This flat arm carries a 190 mm square worktable out through a slot in a cabinet wall, from a riser that slides inside. Table pad and riser both rest on its top plane; from the table's centre in that plane, the pad is 136 mm along the arm by 94 mm, with four M4 threads on 80 x 72 mm, and the riser's 12 mm wide foot is centred 156 mm away, with M5 threads at -35, -5 and 25 mm across; a deck lies 8 mm below, and the slot allows a width of 120 mm. The table weighs 0.85 kg and takes 2 kg anywhere on it, a crash pushes its far edge sideways with 250 N, the arm is also the table's earth path, and 50 a year are needed.

Sag decides this piece, not strength. With 20 N at the table's far edge, 245 mm from the riser, a 94 x 5 mm stainless strip drops about 0.4 mm there. Aluminium of the same size would drop nearly three times as much, and a thicker one would eat into the 8 mm above the deck. At 5 mm thick, 3 mm of running clearance remains.

Stainless 304 also stays bare, so it conducts the earth current without masking.

The blank is a rectangle, 231 x 94 mm with 3 mm corners, laser-cut in one pass. The width matches the table's pad, so the pad is supported over its whole area. In the sideways crash that width works edge-on: 250 x 251 / (5 x 94² / 6) = 9 MPa, or about 11 MPa where the riser's screw holes weaken it.

All seven screws enter from below and are countersunk, because a proud head would use up the clearance to the deck. The countersinks are drilled after cutting.

The part in OpenSCAD (millimetres):

```openscad
// Tongue: the flat arm under the table.
//
// The origin is below the table's centre, in the arm's underside; the plane that
// table and riser rest on is at z = 5. x runs toward the riser, y across the arm.

$fn = 96;
eps = 0.01;

CLEARANCE = [[4, 4.5], [5, 5.5]];
COUNTERSINK = [[4, 8.96], [5, 11.2]];  // ISO 10642
WIDE_RAIL_X = 337;
WIDE_W = 30;
TABLE_R = 3;
TABLE_X = 160;
TABLE_SCREWS = [80, 72];
TONGUE_W = 94;
TONGUE_T = 5;
TONGUE_LEFT = 92;
TONGUE_RIGHT = 323;
RISER_T = 12;
RISER_AHEAD = 9;
RISER_SCREW_YS = [-26, 4, 34];
RISER_X = WIDE_RAIL_X - WIDE_W / 2 - RISER_T / 2;

// The four corners of a hole pattern.
function grid(across, along, at = [0, 0]) =
    [for (i = [-1, 1], k = [-1, 1]) [at[0] + i * across / 2, at[1] + k * along / 2]];

TONGUE_SCREWS = [for (y = RISER_SCREW_YS) [RISER_X - TABLE_X, y - RISER_AHEAD]];

// A rectangle, by its edges.
module span(x0, x1, y0, y1) {
    translate([x0, y0]) square([x1 - x0, y1 - y0]);
}

// A through hole with a 90 degree countersink in the underside.
module countersunk_hole(size) {
    head_r = lookup(size, COUNTERSINK) / 2;
    translate([0, 0, -eps]) {
        cylinder(h = TONGUE_T + 2 * eps, d = lookup(size, CLEARANCE));
        cylinder(h = head_r + eps, r1 = head_r + eps, r2 = 0);
    }
}

module tongue() {
    difference() {
        linear_extrude(TONGUE_T)
            offset(r = TABLE_R) offset(delta = -TABLE_R)
                span(TONGUE_LEFT - TABLE_X, TONGUE_RIGHT - TABLE_X, -TONGUE_W / 2, TONGUE_W / 2);
        for (point = TONGUE_SCREWS)
            translate(point) countersunk_hole(5);
        for (point = grid(TABLE_SCREWS[0], TABLE_SCREWS[1]))
            translate(point) countersunk_hole(4);
    }
}

tongue();
```
